In a clamp that presses wheels against a tree, a lead screw's nut pushes two springs, and the springs push this block. The block passes the force to a plate beside it. Datum: the lead screw's axis.

- Springs: 22 mm outside, 24 mm either side of the axis, level with it. Up to 960 N each.
- Through each spring runs a shoulder screw, 12 mm shoulder, with an M10 thread 16 mm long that fastens into the block.
- The block slides along the screw and over its coupling, 18 mm in diameter, without touching.
- Plate: upright, face 37 mm to one side of the axis, with two 9 mm holes for M8 screws, 16 mm above and below it.
- Sawdust and rain. Eight a year.

Everything that this block needs is a hole, so it is a sawn length of 50.8 × 19.05 mm flat bar in 6061-T6, drilled, tapped and anodised.

It is 74 mm long: 37 mm to the plate's face, and the same on the other side, which supports the outer spring fully with 2 mm to spare. The 19.05 mm thickness holds the whole 16 mm of M10 thread. A 20 mm hole in the middle clears the coupling by 1 mm all round.

The springs push 37 mm off the plate, so they try to pry the block away. Tilting about its edge, 9.5 mm from the screws, it pulls with 1,920 × 37 ÷ 9.5 = 7,500 N, or about 3,700 N on each M8 screw. For that the two threads in the end face are 15 mm deep, nearly twice their diameter.

The part in CadQuery (millimetres):

```python
"""Spring block."""

import cadquery as cq

SLAB = 19.05
PITCH = {3: 0.5, 4: 0.7, 5: 0.8, 6: 1.0, 8: 1.25, 10: 1.5, 12: 1.75}
COUPLING_D = 18
SPRING_X = 24
SPRING_BLOCK_W, SPRING_BLOCK_H, SPRING_BLOCK_T, SPRING_BLOCK_SCREW = 74, 50.8, SLAB, 16
BOTH = (-1, 1)


def tapped(d, depth):
    """Blind tapped holes, drilled three pitches deeper than the thread."""
    core, deep = d - PITCH[d], depth + 3 * PITCH[d]
    return (
        cq.Workplane("XY")
        .polyline([
            (0, 0),
            (0, d / 2),
            (depth, d / 2),
            (depth, core / 2),
            (deep, core / 2),
            (deep + 0.3 * core, 0),
        ])
        .close()
        .revolve(360, (0, 0, 0), (1, 0, 0))
    )


p = (
    cq.Workplane("XY")
    .box(SPRING_BLOCK_W, SPRING_BLOCK_H, SPRING_BLOCK_T)
    .faces(">Z")
    .workplane(origin=(0, 0, 0))
    .hole(COUPLING_D + 2)
    .pushPoints([(k * SPRING_X, 0) for k in BOTH])
    .hole(10)
)
for k in BOTH:
    p = p.cut(tapped(8, 15).translate((-SPRING_BLOCK_W / 2, k * SPRING_BLOCK_SCREW, 0)))

result = p
```
